In a robot's forearm, a motor hanging shaft down drives a ball-screw nut by a toothed belt, 15 mm wide with 5 mm HTD pitch. The nut's wheel has 36 teeth and must turn at two thirds of the motor's speed, which reaches about 5,500 rpm. From the motor's face, a pilot stands out 2.5 mm and the shaft 30 mm; the shaft is 14 mm thick with a 5 mm key. A washer screwed to the shaft's end keeps the wheel from dropping off, since the load hangs on it. Peak torque is 1.3 N·m, in both directions. The belt must not climb off toward the motor; the nut's wheel guards the other side. Needed: 100 a year, with little inertia.

Two thirds of the motor's speed on a 36-tooth wheel means 24 teeth, with a pitch diameter of 38.2 mm. The belt then pulls 1.3 / 0.0191 = 68 N, so aluminium is strong enough, and it keeps the inertia low. I turn the blank from 6061-T6, mill the flared HTD grooves and broach the keyway.

The toothed width is 17 mm, which gives the 15 mm belt 2 mm to wander. A single flange, 42 mm across and 1.5 mm thick, stands on the motor's side. Leaving the other side open lets the belt slip on.

The hub, 28 mm across and 7 mm long, sits behind the flange, where the belt doesn't run. An M4 set screw through it bears on the key. The whole pulley is 25.5 mm long, so it fits between the motor's pilot and the shaft's end. Both mouths of the bore are chamfered 0.5 mm.

The model, in FreeCAD:

```python
"""Lift pulley, drawn upside down: the teeth rise from the flange at z = 0, and the motor's face lies below it, at z = -12.5."""

import math
import FreeCAD as App
import Part
from FreeCAD import Vector

BELT_PITCH = 5
PITCH_LINE = 0.57
GROOVE_D = 3.2
GROOVE_DEPTH = 2.15
TIP_R = 0.5
KEY = {8: (3, 1.8, 1.4), 10: (3, 1.8, 1.4), 14: (5, 3, 2.3)}  # DIN 6885, by shaft: side, and depths in shaft and hub; 8 has the servo maker's 3 mm key
PULLEY_FLANGE = 1.5
PULLEY = {  # teeth, their width, bore, hub diameter and height, and whether the hub stands on the flange
    "pinion": (14, 17, 8, 20, 7, True),
    "lift": (24, 17, 14, 28, 7, True),
    "idler": (48, 11, 10, 24, 7, False),
    "spline": (44, 17, 30, 44, 2.5, False),
    "screw": (36, 17, 30, 44, 2.5, False),
}
NUT_D = 44
NUT_BOLTS = 37
CLEAR = {3: 3.4, 4: 4.5, 5: 5.5, 6: 6.6, 8: 9, 10: 11}  # ISO 273 medium
LEAD_IN = 0.5


def polar(r, angle):
    return Vector(r * math.cos(math.radians(angle)), r * math.sin(math.radians(angle)), 0)


def ring(d, count, start=0):
    """A bolt circle."""
    return [polar(d / 2, start + 360 * k / count) for k in range(count)]


def boss(d, z0, z1, at=Vector(0, 0, 0)):
    return Part.makeCylinder(d / 2, z1 - z0, at + Vector(0, 0, z0))


def lead_in(d, face, way, size=LEAD_IN):
    """Chamfers the mouth of a bore that runs from face in the direction way."""
    return Part.makeCone(d / 2 + size, d / 2, size, Vector(0, 0, face), Vector(0, 0, way))


def tip_d(name):
    return round(PULLEY[name][0] * BELT_PITCH / math.pi - 2 * PITCH_LINE, 2)


def flange_d(name):
    return round(tip_d(name) + 5)


def grooves(name):
    return ring(tip_d(name) - 2 * GROOVE_DEPTH + GROOVE_D, PULLEY[name][0])


def tooth_corner(name):
    """Centre of the radius between the first groove and the tip that follows it."""
    tip, groove = tip_d(name) / 2 - TIP_R, grooves(name)[0].x
    return polar(tip, math.degrees(math.acos((tip ** 2 + groove ** 2 - (GROOVE_D / 2 + TIP_R) ** 2) / (2 * tip * groove))))


def groove_plan(name):
    """The first groove, round-bottomed and flaring into the tips on both sides, and the tip that follows it."""
    corner, centre = tooth_corner(name), grooves(name)[0]
    inward, outward = (centre - corner).normalize(), Vector(corner).normalize()
    flank, tip = corner + inward * TIP_R, corner + outward * TIP_R
    middle = corner + (inward + outward).normalize() * TIP_R
    low_flank, low_middle, low_tip = [Vector(p.x, -p.y, 0) for p in (flank, middle, tip)]
    pitch = 360 / PULLEY[name][0]
    next_tip = polar(tip_d(name) / 2, pitch - math.degrees(math.atan2(tip.y, tip.x)))
    return [
        Part.Arc(low_tip, low_middle, low_flank).toShape(),
        Part.Arc(low_flank, centre - Vector(GROOVE_D / 2, 0, 0), flank).toShape(),
        Part.Arc(flank, middle, tip).toShape(),
        Part.Arc(tip, polar(tip_d(name) / 2, pitch / 2), next_tip).toShape(),
    ]


def hub_z(name):
    _, width, _, _, height, on_flange = PULLEY[name]
    return (-PULLEY_FLANGE - height, -PULLEY_FLANGE) if on_flange else (width, width + height)


NUT_PULLEY_BOLTS = ring(NUT_BOLTS, 4, 45)
name = "lift"

teeth, width, bore, hub, _, _ = PULLEY[name]
low, high, groove = min(hub_z(name)[0], -PULLEY_FLANGE), max(hub_z(name)[1], width), groove_plan(name)

outline = Part.Wire([
    edge.rotated(Vector(0, 0, 0), Vector(0, 0, 1), 360 * k / teeth)
    for k in range(teeth)
    for edge in groove
])
pulley = Part.Face(outline).extrude(Vector(0, 0, width))
pulley = pulley.fuse(boss(flange_d(name), -PULLEY_FLANGE, 0))
pulley = pulley.fuse(boss(hub, *hub_z(name))).removeSplitter()

pulley = pulley.cut(boss(bore, low, high))
pulley = pulley.cut(lead_in(bore, low, 1))
pulley = pulley.cut(lead_in(bore, high, -1))
if hub == NUT_D:
    for bolt in NUT_PULLEY_BOLTS:
        pulley = pulley.cut(boss(CLEAR[4], low, high, bolt))
else:
    side, _, depth = KEY[bore]
    pulley = pulley.cut(Part.makeBox(2 * depth, side, high - low, Vector(bore / 2 - depth, -side / 2, low)))
    pulley = pulley.cut(Part.makeCylinder(4 / 2, hub, Vector(0, 0, sum(hub_z(name)) / 2), Vector(1, 0, 0)))

result = pulley.removeSplitter()
Part.show(result)
```
